Coolant at up to 124 kPa pushes on the underside of a radiator cap's relief valve. This part is the barrier: it carries the main rubber seal and is the seat of a small return valve. Zero is the face behind the main seal; sizes in mm.

- Main seal: 23.2 bore, 2.5 thick, pressed by a neck seat 31 across. It must stay on when the cap is removed. Metal below it enters a 28.3 throat.
- A plate above has an 18.2 bore to centre this part, and its rim, 37 inside, is crimped under the edge to 34.2.
- A fixed stop at 5.96 above zero must allow 3 of lift; it can press with 156 N.
- Return valve: a 3 mm stem through the centre; below, a rubber ridge 13 across and 1.6 wide; above, a cup rim 7 across that lands at full stroke. Coolant passes between cup and ridge.
- Glycol, -40 to 130 °C.
- 1,000,000 a year.

Any joint inside the 31 mm seat would be a leak path, so the barrier is one sheet of stainless 304, 0.46 mm thick. At 124 kPa it holds back 94 N.

The crown, 18 mm across, fits the plate's 18.2 mm bore. Its top is 2.96 mm above zero, which gives the 3 mm of lift. Its flat underside is the return valve's seat. Four 2 mm ports lie from 3.6 to 5.6 mm off the axis, between the cup's rim at 3.5 and the ridge's inner edge at 5.7. The stem has a 3.3 mm hole.

Round the crown, a hollow boss goes down 3.3 mm. Its 24 mm waist stretches the seal by about 3%, and the bulge below, 26.5 mm across, keeps it on and clears the throat by 0.9 mm all round. The boss is drawn straight, then flattened so that its wall bulges.

The 36.2 mm flange backs the seal and gives the crimp 1 mm to hold.

CAD program (OpenSCAD, mm):

```openscad
// Seal retainer. One unbroken sheet from the return valve's seat to behind the main seal.
// A drawn_depth of 0 gives the finished boss; any other gives it as first drawn, straight and that deep.

$fn = 96;

RETAINER_T = 0.46;
RETAINER_D = 36.2;
BOSS_WAIST_D = 24;  // bulges to 26.5, to keep the seal on and clear the neck's throat
BOSS_H = 3.3;
BOSS_LEAN = 45;
CROWN_D = 18;  // centres the retainer in the plate's bore
CROWN_H = 2.5;
PORT_D = 2;
PORT_AT = 4.6;
PORTS = 4;
PORT_ANGLE = 45;
BEND_R = 0.5;  // inside radius of the restruck corners
STEM_HOLE_D = 3.3;

function unit(v) = v / norm(v);

// Half section of a round pressing, from the corners of its underside, listed from the axis outward.
module sheet_section(points, t, inside_r) {
    last = len(points) - 1;
    normals = [  // from the underside to the top
        for (i = [0 : last - 1])
            let (d = unit(points[i + 1] - points[i]))
            [-d.y, d.x]
    ];
    // pairs of points, one on the underside and one on the top
    bends = [
        for (i = [1 : last - 1])
            let (
                a = normals[i - 1],
                b = normals[i],
                turn = atan2(cross(a, b), a * b),
                radius = turn > 0 ? inside_r + t : -inside_r,  // of the underside, negative where the sheet turns down
                centre = points[i] + (a + b) * (radius / (1 + a * b)),
                start = atan2(a.y, a.x),
                steps = ceil($fn * abs(turn) / 360)
            )
            for (j = [0 : steps])
                let (angle = start + turn * j / steps, n = [cos(angle), sin(angle)])
                [centre - n * radius, centre - n * (radius - t)]
    ];
    pairs = concat(
        [[points[0], points[0] + normals[0] * t]],
        bends,
        [[points[last], points[last] + normals[last - 1] * t]]
    );

    polygon(concat(
        [for (pair = pairs) pair[0]],
        [for (i = [len(pairs) - 1 : -1 : 0]) pairs[i][1]]
    ));
}

drawn_depth = 0;

crown = CROWN_D / 2 - RETAINER_T;
waist = BOSS_WAIST_D / 2;
depth = drawn_depth ? drawn_depth : BOSS_H;
lean = drawn_depth ? 0 : BOSS_LEAN;
root = waist + BEND_R * (1 - tan(lean) - 1 / cos(lean));
foot = root + depth * tan(lean);
seat = CROWN_H + BOSS_H - depth;
points = [
    [STEM_HOLE_D / 2, seat],
    [crown, seat],
    [crown, -depth],
    [foot, -depth],
    [root, 0],
    [RETAINER_D / 2, 0]
];

module retainer() {
    rotate_extrude()
        sheet_section(points, RETAINER_T, BEND_R);
}

module ports() {
    for (i = [0 : PORTS - 1])
        rotate(PORT_ANGLE + i * 360 / PORTS)
            translate([PORT_AT, 0, 0])
                cylinder(d = PORT_D, h = 2 * (CROWN_H + BOSS_H), center = true);
}

difference() {
    retainer();
    ports();
}
```
